Under the nose of a farm drone hang a small camera and two radio aerials. They need something to hang from that comes off as one unit for repair.

Measure forward from the front edge of the frame's flat underside, and sideways from the centreline. The frame offers two M4 threads, 11 mm behind its edge and 112 mm to each side. The camera, 115 g, takes two M3 screws 95 mm forward, 18 mm to each side. The aerials have 6 mm studs 33 mm forward, 160 mm to each side. Leads in 16 mm grommets for a 2 mm wall pass down at 65 mm on the centreline, and at 21 mm, 97 mm to each side.

The landing gear's sockets lie against the underside from 138 mm to each side, up to 3 mm behind its front edge. From 47 mm forward the nose cover closes in from both sides; level with the underside it still leaves 90 mm to each side at 117 mm forward. Shaking up to 10 g, spray and dust. 2,000 a year.

Everything here hangs at one level, so a flat plate is enough. I laser-cut it from 2 mm 5052-H32, the wall that the grommets fit, and powder-coat it against fertiliser. It needs no bends and no tool of its own.

The outline follows the room. Under the frame it is 256 mm wide, enough for the two M4 screws and 10 mm short of the landing gear's sockets on each side. Ahead of the frame it widens to 352 mm for the aerials and ends 43 mm forward, 4 mm short of the nose cover. From there a tongue, 80 mm wide and narrowing to 68, carries the camera.

At 10 g the camera pulls with 11.3 N. At the tongue's root, 52 mm behind the camera's screws, that is 0.59 N m on a section of 53 mm³, or 11 MPa. Strength is no concern. Whether the tongue shivers in the camera's picture must be tested.

Camera, aerials and grommets are fitted on the bench, and two screws then hold the whole unit.

The model, in build123d:

```python
"""Nose shelf. Forward is -y, and the frame's front edge lies at y = -345. The face at z = 2 is the top, which meets the frame."""

from functools import cache
from build123d import *

SIDES = (-1, 1)
CAP_SEAM = -392  # the nose cover begins here, 47 mm ahead of the frame
SHELF_T = 2
WHIP_AT = (160, -378)
CAMERA_Y = -440
RIDGE_X = (60, 112, 168)


def outline(points, r=0):
    """A closed outline. A third number in a corner is its own radius."""
    if sum(a[0] * b[1] - a[1] * b[0] for a, b in zip(points, [*points[1:], points[0]])) < 0:
        points = points[::-1]
    face = Face(Wire.make_polygon([(p[0], p[1], 0) for p in points]))
    for p in points:
        if radius := p[2] if len(p) > 2 else r:
            face = face.fillet_2d(radius, [face.vertices().sort_by_distance((p[0], p[1], 0))[0]])
    return face


def disc(d, u=0, v=0):
    return Face(Wire.make_circle(d / 2, Plane((u, v, 0))))


def mirrored(half):
    """A symmetric outline from its corners on the +u side."""
    return [*half, *((-p[0], *p[1:]) for p in half[::-1] if p[0])]


def boss(axis, a, b, sketch, draft=0, at=Location(), mode=Mode.ADD):
    """Extrudes sketches from a to b along an axis, narrowing by draft. They lie in (y, z), (x, z) or (x, y)."""
    plane = {"x": Plane.YZ.offset(a), "y": Plane.XZ.offset(-a), "z": Plane.XY.offset(a)}[axis]
    faces = [at * plane.location * f for f in (sketch if isinstance(sketch, list) else [sketch])]
    return extrude(faces if (b > a) != (axis == "y") else [-f for f in faces], abs(b - a), taper=draft, mode=mode)


def pocket(axis, a, b, sketch, draft=0, at=Location()):
    return boss(axis, a, b, sketch, draft, at, Mode.SUBTRACT)


SHELF_SCREWS = [(s * RIDGE_X[1], -334) for s in SIDES]
SHELF_PLAN = mirrored([(128, -324, 4), (128, -350, 4), (176, -358, 4), (176, CAP_SEAM + 4, 4), (40, CAP_SEAM + 4, 4), (34, -462, 6)])
CAMERA_SCREWS = [(s * 18, CAMERA_Y) for s in SIDES]
SHELF_PORTS, SHELF_PORT_D = [(0, -410), *((s * 97, -366) for s in SIDES)], 16  # for the camera's and the lamps' leads
SHELF_HOLES = [*((x, y, 4.5) for x, y in SHELF_SCREWS), *((s * WHIP_AT[0], WHIP_AT[1], 6.4) for s in SIDES), *((x, y, 3.4) for x, y in CAMERA_SCREWS), *((x, y, SHELF_PORT_D) for x, y in SHELF_PORTS)]


@cache
def make_nose_shelf():
    with BuildPart() as shelf:
        boss("z", 0, SHELF_T, outline(SHELF_PLAN))
        pocket("z", 0, SHELF_T, [disc(d, x, y) for x, y, d in SHELF_HOLES])
    return shelf.part


result = make_nose_shelf()
```
